- Links a flexible disc coupling to the hollow shaft above it, and supports a spring washer inside that shaft.
- Datum: the shaft's lower end face and axis. The shaft has a Ø42 bore and six M4 threads at 25.5 mm radius.
- The coupling's seat is 21.4 mm below. Three M5 screws at 41.5 mm radius come up from it, each 5° anticlockwise from one of the M4 threads, seen from above. Midway between them, three more M5 screws with Ø10 washers join the disc to the ring below; they are fitted from above once this part is in place.
- The spring washer, 41.6 x 35 mm and 2 mm high when loaded, presses on a bearing 6 mm up the bore.
- A Ø32 nut on an inner shaft turns inside this part.
- 40 N m peak, both ways. Dry air.
- 150 a year.

Two bolt circles of different size, 21.4 mm apart, with screws to reach between them: that asks for a spool. It is turned from 304 stainless.

The foot is Ø97 and 7 mm thick, with three M5 threads. Three Ø11 holes between them let the other screws and their Ø10 washers down from above. The head is Ø62, so it doesn't cover those holes. Six Ø7.5 holes in the foot pass the M4 screws up to the head.

The bore is Ø36, 2 mm clear of the nut all round. The waist is Ø42, which leaves room beside it for the M4 heads. Its wall is only 3 mm, but 40 N m gives 40,000 x 21 / 140,600 = 6 MPa in shear.

A Ø41.96 spigot centres the spool in the shaft. It rises 4 mm and so leaves the spring washer its 2 mm.

The model, in build123d:

```python
"""Drive spool. Joins the coupling's disc to the hollow shaft; its spigot carries the spring washer.
z = 0 is the underside of the foot; the shaft's lower end face lies on z = 21.4."""

import math
from build123d import *

CLEAR = {3: 3.4, 4: 4.5, 5: 5.5, 6: 6.6, 8: 9}
WASHER_T = {4: 0.8, 5: 1, 6: 1.6}
SLIP = 0.02  # off the radius of a spigot
LEAD_IN = 0.5
OUTPUT_H = 21
BEARINGS = {"6812": (60, 78, 10), "6004": (20, 42, 12), "6805": (25, 37, 7), "6803": (17, 26, 5)}
DECK_TOP = 119
CARRIER_BASE_T = 10
CARRIER_MID_T = 8
CARRIER_HEAD_T = 12
PILLAR_H = 100
SPACER_H = 49
SPOOL_BORE = 36
CARRIER_Z = DECK_TOP + OUTPUT_H
PILLAR_Z = CARRIER_Z + CARRIER_BASE_T
MID_Z = PILLAR_Z + PILLAR_H
MID_TOP = MID_Z + CARRIER_MID_T
HEAD_TOP = MID_TOP + SPACER_H + CARRIER_HEAD_T
COUPLING_Z, COUPLING_D, COUPLING_BOLT_R = HEAD_TOP + OUTPUT_H, 97, 41.5
COUPLING_HUB_T = 7
SLEEVE_H = 12
DISC_T = 0.3
COUPLING_RING_H = 13
DISC_Z = COUPLING_Z + COUPLING_HUB_T + SLEEVE_H
COUPLING_RING_Z = DISC_Z + DISC_T + WASHER_T[5]
UPPER_DISC_Z = COUPLING_RING_Z + COUPLING_RING_H + WASHER_T[5]
SPOOL_Z, SPOOL_FOOT_T, SPOOL_HEAD_T, SPOOL_BOLT_R = UPPER_DISC_Z + DISC_T + WASHER_T[5], 7, 6, 25.5
SPOOL_WAIST_D, SPOOL_HEAD_D, SPOOL_ACCESS = 42, 62, {4: 7.5, 5: 11}  # holes that pass the heads of these screws
REACH_DOG_ANGLE = 20
COUPLING_ANGLE = REACH_DOG_ANGLE + 60  # of the first M5 thread
INNER_D, INNER_BORE, INNER_B = BEARINGS["6004"]
INNER_BEARING_Z = (403, 518)
WAVE_H = 2
OUTER_SHAFT_Z = 397
UP = Rot(0, 0, 0)
BELOW = (Align.CENTER, Align.CENTER, Align.MAX)


def polar(r, angle):
    return r * math.cos(math.radians(angle)), r * math.sin(math.radians(angle))


def circle_of(r, count, start=0):
    return [polar(r, start + 360 * k / count) for k in range(count)]


def on(points, z=0, way=UP, frame=UP):
    """Places on a level face; their z points out of it."""
    return [frame * Pos(x, y, z) * way for x, y in points]


def drill(places, d, depth):
    with Locations(*places):
        Cylinder(d / 2, depth, align=BELOW, mode=Mode.SUBTRACT)


def section(*corners):
    """Half section of a turned piece, from corners (radius, z) or (radius, z, chamfer)."""
    points = []
    for k, corner in enumerate(corners):
        here = Vector(corner[:2])
        beside = [Vector(corners[(k + step) % len(corners)][:2]) for step in (-1, 1)]
        points += [here + (other - here).normalized() * corner[2] for other in beside] if corner[2:] else [here]
    return Plane.XZ * Face(Wire.make_polygon(points))


SPOOL_SCREWS = circle_of(SPOOL_BOLT_R, 6, 15)
DISC_HOLES = circle_of(COUPLING_BOLT_R, 6, COUPLING_ANGLE)
DRIVING_BOLTS, DRIVEN_BOLTS = DISC_HOLES[::2], DISC_HOLES[1::2]

h, top = OUTER_SHAFT_Z - SPOOL_Z, INNER_BEARING_Z[0] - WAVE_H - SPOOL_Z
bore, foot, waist, head, spigot = SPOOL_BORE / 2, COUPLING_D / 2, SPOOL_WAIST_D / 2, SPOOL_HEAD_D / 2, INNER_BORE / 2 - SLIP
with BuildPart() as spool:
    revolve(section((bore, 0, 0.3), (foot, 0, 0.5), (foot, SPOOL_FOOT_T, 0.5), (waist, SPOOL_FOOT_T, 0.5), (waist, h - SPOOL_HEAD_T, 0.5),
                    (head, h - SPOOL_HEAD_T, 0.5), (head, h, 0.5), (spigot, h), (spigot, top, LEAD_IN), (bore, top, 0.2)))
    drill(on(DRIVING_BOLTS, SPOOL_FOOT_T), 5, SPOOL_FOOT_T)  # M5
    drill(on(DRIVEN_BOLTS, SPOOL_FOOT_T), SPOOL_ACCESS[5], SPOOL_FOOT_T)
    drill(on(SPOOL_SCREWS, SPOOL_FOOT_T), SPOOL_ACCESS[4], SPOOL_FOOT_T)
    drill(on(SPOOL_SCREWS, h), CLEAR[4], SPOOL_HEAD_T)

result = spool.part
```
